The ball-shaped gear housing under our picking robot needs a removable bottom, so a fitter can get at the gears and the screws above them.

Datum is the ball's centre. The housing is a ball of 40 radius outside, cut off level 24 below centre. It has an M60 × 1.5 internal thread from 15.5 to 22 below, then a plain 60.3 mouth for a 1.5 mm O-ring. Inside, a bevel wheel 49.3 in diameter turns about a level axis through the centre, with its rim about 11 to one side. Around 10 ml of grease must stay in.

A fork swings past outside, 45 from the centre at its sides. The robot is hosed daily (IP65) over food, so the outside should carry on the ball without ledges. It must open with a plain flat bar. 60 a year.

The cap completes the ball, so it is a turned part: hollow, groove and thread in one chucking, then the outside to 40 radius. Acetal stands the washing, needs no paint and does not seize in a thread.

The thread is 6.5 long with a 1 mm lead-in. Below it the O-ring groove has a 58 root and is 2 wide. Against the 60.3 mouth that leaves 1.15 for a 1.5 cord, a 23% squeeze, and it seals right at the seam, before water reaches the thread.

The bore is 53. The wheel stands on edge and only its lower part dips into the cap: at the cap's top, 15.5 below centre, it reaches 22 from the cap's axis, so 4.5 mm stays clear. Deeper in, the hollow follows a 34.5 radius down to a flat floor, leaving about 7.5 mm round the wheel's rim for grease, and a 5.5 wall.

A slot 20 long, 3 wide and 2.5 deep across the bottom takes the flat bar. The floor is thicker there, so 4.5 mm remains under it.

The model, in build123d:

```python
"""Dome cap, as it hangs, z up; the ball's centre lies at z = -75."""

import math
from build123d import *

TILT_DROP = 75
O_RING_GROOVE_W = 2
DOME_R = 40
DOME_WALL = 5.5
DOME_FLOOR_R = 10
CAP_THREAD = 60
CAP_TOP = -90.5
CAP_SEAM = -99
CAP_BORE = 53
CAP_ROOT = 58
CAP_SLOT = (20, 3, 2.5)
DOME_FLOOR = -TILT_DROP - math.sqrt((DOME_R - DOME_WALL) ** 2 - DOME_FLOOR_R**2)
CAP_GROOVE_Z = CAP_SEAM + O_RING_GROOVE_W


def on_ball(r, z):
    """The point at height z of a ball of radius r about the housing's centre, as (radius, z)."""
    return math.sqrt(r**2 - (z + TILT_DROP) ** 2), z


inner, r, bottom = DOME_R - DOME_WALL, CAP_THREAD / 2, -TILT_DROP - DOME_R
knee = (CAP_BORE / 2, -TILT_DROP - math.sqrt(inner**2 - (CAP_BORE / 2) ** 2))
with BuildPart() as cap:
    with BuildSketch(Plane.XZ):
        with BuildLine():
            Polyline(knee, (CAP_BORE / 2, CAP_TOP), (r - 1, CAP_TOP), (r, CAP_TOP - 1), (r, CAP_GROOVE_Z), (CAP_ROOT / 2, CAP_GROOVE_Z), (CAP_ROOT / 2, CAP_SEAM), on_ball(DOME_R, CAP_SEAM))
            RadiusArc(on_ball(DOME_R, CAP_SEAM), (0, bottom), DOME_R)
            Polyline((0, bottom), (0, DOME_FLOOR), (DOME_FLOOR_R, DOME_FLOOR))
            RadiusArc((DOME_FLOOR_R, DOME_FLOOR), knee, -inner)
        make_face()
    revolve(axis=Axis.Z)
    with BuildSketch(Plane.XY.offset(bottom)):
        SlotOverall(*CAP_SLOT[:2])
    extrude(amount=CAP_SLOT[2], mode=Mode.SUBTRACT)

result = cap.part
```
